In a toy dart launcher a spring drives this piece 12 mm forward, and it pushes out the dart. A child cocks it by pushing the dart in, against about 5 N.

The datum is the shoulder at the front of the spring's chamber. The chamber is 7.2 mm across and ends 24.1 mm behind the shoulder. Ahead of the shoulder the bore is 4.7 mm. When cocked, the dart's tail stands 1.4 mm ahead of the shoulder. A trigger plate crosses the bore from 6.4 to 8.4 mm ahead. After the dart has gone, its edge springs back to 1.45 mm from the bore's axis, and it must not jam the piece. The spring is 6.3 mm outside and 5.3 mm inside, and is 10.1 mm long when cocked. One per toy, 100,000 a year.

It slides, strikes a shoulder at each shot and must be light, so it is turned in form but moulded in acetal, which needs no oil on ABS.

A 6.8 mm flange, 2 mm thick, guides it in the chamber with 0.2 mm all round and stops on the shoulder. With the flange 12 mm back and the dart's tail 1.4 mm ahead of the shoulder, the nose must be 13.4 mm long.

After the shot the nose reaches through the trigger's place. It is therefore only 2.8 mm across: its 1.4 mm radius, tapered to 1.33 mm at the trigger, passes the returned edge at 1.45 mm while it runs central. The flange's 0.2 mm of play is more than that gap of 0.12 mm, so the nose can rub on the edge; but it has no step there to catch, and the edge is sprung and gives way, so it doesn't jam. Its tip is bevelled, to find its way.

Behind the flange a 4.9 mm pilot, 3 mm long, centres the spring. It is cored out to keep its wall thin. The gate is on the pilot's free end, where its mark touches nothing.

The part in CadQuery (millimetres):

```python
"""Plunger. Its nose follows the dart past the trigger's edge, and points to -Z.
Z = 0 is the flange's front face, which lies on the chamber's shoulder after the shot and 12 mm behind it when cocked."""

import cadquery as cq

DART_GROOVE = 2.8
PLUNGER_NOSE = 13.4
PLUNGER_D = 6.8

nose, r = DART_GROOVE / 2, PLUNGER_D / 2
result = (
    cq.Workplane("XZ")
    .polyline([
        (0, -PLUNGER_NOSE), (nose - 0.4, -PLUNGER_NOSE), (nose - 0.15, 0.5 - PLUNGER_NOSE), (nose, 0),
        (r, 0), (r, 2), (2.45, 2), (2.35, 5), (1.2, 5), (1.1, 1.5), (0, 1.5),
    ])
    .close()
    .revolve(360, (0, 0, 0), (0, 1, 0))
)
```
